- Middle third of the load deck of a 30 t transport cart; also the top flange of the beams below. 30 a year.
- Datum: the plate's centre, x across the cart, y along it.
- The neighbouring deck plates, 1,850 wide, are welded on at y ±500.
- Below, 12 mm webs are welded on: lengthwise at x ±396, ±664 and ±911, crosswise at y 0 and ±470.
- Above lie 6 mm tread plates, held by M8 x 20 countersunk screws. At x ±884 these stand at y −371.5 and from −314.5 to 369.5 every 114. At x 0 they stand at y −485.5, −200.5, 27.5, 255.5 and 483.5.
- Load: 294 kN on 1 m x 1 m, anywhere near the centre.
- Indoors, with grease and scale.

The load presses with 0.294 MPa, and the clear span between cross webs is 458 mm. A strip one millimetre wide then carries 0.294 x 458² / 8 = 7,700 N·mm. In 30 mm plate that is 51 MPa, which leaves S355 a reserve for dies that stand on an edge.

The outline is a plain 1,850 x 1,000 rectangle, plasma-cut. Square edges would not do for the welds to both neighbours: a MAG weld bites some 5 mm deep from each face, so about 20 of the 30 mm would stay unjoined. The edges at y ±500 are therefore bevelled from both faces, 14 mm deep and 30° off square, which leaves a 2 mm land. The designer of the neighbouring plates is asked for the same bevel on the edges that meet these, so that each seam has a 60° V on either side. The root is ground out before the second side is welded, and both sides are ground flush for the tread plates and the webs.

Twenty-one M8 threads take the tread plates: eight along each side and five on the centre line. The screws reach 14 mm into the plate, so it needs no nuts below. The threads go right through, so swarf falls out. They are drilled only after the frame is welded, because weld shrinkage would move them.

CAD program (FreeCAD, mm):

```python
"""Middle deck plate."""

import math
import FreeCAD as App
import Part
from FreeCAD import Vector

WIDTH = 1850
LENGTH = 3000
DECK_T = 30
DECK_L = LENGTH / 3
BEVEL, BEVEL_ANGLE = 14, 30  # depth from each face, and degrees off square; a 2 mm land stays between
TEAR_PITCH = 57
TREAD_GAP = 2
TREAD_SCREW_X = 884
TREAD_ROWS = (20, 16, 16)  # the second seam keeps the plates within the punch's reach
TREAD_MID_SCREWS = [(0, 4, 10, 17), *2 * [(2, 6, 10, 14)]]  # the rows that have a screw on the centre line
TREAD_Y = [TEAR_PITCH * (sum(TREAD_ROWS[:k]) - sum(TREAD_ROWS) / 2) for k in range(3)]


def grid(xs, ys):
    return [(x, y) for x in xs for y in ys]


def both(v):
    return (-v, v)


def holes(shape, points, d, z0, z1):
    return shape.cut([Part.makeCylinder(d / 2, z1 - z0, Vector(x, y, z0)) for x, y in points])


def tread_layout(k):
    """The screws of tread plate k, from the middle of its edge toward -y."""
    rows = [(j + 0.5) * TEAR_PITCH - TREAD_GAP / 2 for j in range(TREAD_ROWS[k])]
    picked = [*rows[:-2:2], rows[-1]]
    return [*grid(both(TREAD_SCREW_X), picked), *[(0, rows[j]) for j in TREAD_MID_SCREWS[k]]]


DECK_SCREWS = [(x, y + TREAD_Y[k]) for k in range(3) for x, y in tread_layout(k)]


def on_deck(points, k):
    """Those of the points that lie on deck plate k (-1, 0, 1), from its middle."""
    return [(x, y - k * DECK_L) for x, y in points if abs(y - k * DECK_L) < DECK_L / 2]


k = 0

# Double-V edges for the welds to both neighbours
foot = DECK_L / 2 - BEVEL * math.tan(math.radians(BEVEL_ANGLE))
edge = [(foot, 0), (DECK_L / 2, BEVEL), (DECK_L / 2, DECK_T - BEVEL), (foot, DECK_T)]
outline = [Vector(-WIDTH / 2, y, z) for y, z in edge + [(-y, z) for y, z in edge[::-1]]]
part = Part.Face(Part.makePolygon(outline + outline[:1])).extrude(Vector(WIDTH, 0, 0))
part = holes(part, on_deck(DECK_SCREWS, k), 8, 0, DECK_T)

result = part
Part.show(result)
```
